Compressed air blows rubber seals down to a loading unit, and this is the last piece of their way. The seals are 5.4 mm in diameter and 7.8 mm long. They come ribs first, 1,800 an hour, and must neither jam nor turn over.

Datum: the shoulder at the bottom of the loader's socket. The socket is 8.1 mm wide and 12 mm deep, opens to the rear, and leads on into a 6.6 mm bore.

Behind it stands a steel plate, from 52 to 64 mm, with a 9 mm hole in line with the socket. The way in is from the rear, through this hole.

The upper end points straight up. It butts against a tube of 8 mm outside and 6.4 mm bore, 94 mm behind and 80 mm above the datum, in a push-in union that covers 17 mm of each end. A side plate stands 12 mm to the left of the socket's axis.

One goes into each machine, 120 a year.

Seals catch on any step or kink, so the whole way is one bent tube with a single 90° bend. It has the same 8 mm outside and 6.4 mm bore as the tube above. At the lower end the seal passes into a 6.6 mm bore, so there too it meets no edge. As the seal is 7.8 mm long, it can't turn over in 6.4 mm.

The bend has a 25 mm centre-line radius. Even a stiff cylinder of the seal's full size would pass: lying against the inner wall, its outer corners reach √(27.2² + 3.9²) = 27.5 mm from the bend's centre, and the outer wall is at 28.2 mm.

The radius also suits the plate. The bend starts 69 mm behind the datum, 5 mm clear of the plate, so a straight leg slides through the hole into the socket. Above 30 mm the bend would begin inside the hole.

Bright 304 tube is smooth inside and needs no coating there.

The model, in FreeCAD:

```python
"""Loader tube.

The datum, the shoulder in the loader's socket, lies at (-15, 14, 40) here; +y is to the rear, +z up.
"""

import math
import FreeCAD as App
import Part
from FreeCAD import Vector

LIFT_STROKE = 40
LOAD_STROKE = 15

DRUM_Z = 475
PICK_UP = (15, 148)
SEAL_TUBE = 8
SEAL_TUBE_BORE = 6.4
SEAL_DROP = 108
TUBE_SOCKETS = (14, DRUM_Z + 6)
TUBE_JOINT = (-LOAD_STROKE, SEAL_DROP, 120)
SEAL_TUBE_BEND = math.dist(TUBE_JOINT[:2], PICK_UP) / 2
LOADER_TUBE_WAY = [TUBE_JOINT, (*TUBE_JOINT[:2], LIFT_STROKE), (-LOAD_STROKE, TUBE_SOCKETS[0], LIFT_STROKE)]

# Down from the joint, round the bend and along -y to the socket
top, corner, end = [Vector(*p) for p in LOADER_TUBE_WAY]
bend_start = corner + Vector(0, 0, SEAL_TUBE_BEND)
bend_end = corner - Vector(0, SEAL_TUBE_BEND, 0)
crown = corner + Vector(0, -1, 1) * (SEAL_TUBE_BEND * (1 - math.sqrt(0.5)))
path = Part.Wire([
    Part.LineSegment(top, bend_start).toShape(),
    Part.Arc(bend_start, crown, bend_end).toShape(),
    Part.LineSegment(bend_end, end).toShape(),
])


def bend_rod(diameter):
    """Round rod along the path."""
    profile = Part.Wire(Part.makeCircle(diameter / 2, top, Vector(0, 0, -1)))
    return path.makePipeShell([profile], True, False)


result = bend_rod(SEAL_TUBE).cut(bend_rod(SEAL_TUBE_BORE))
Part.show(result)
```
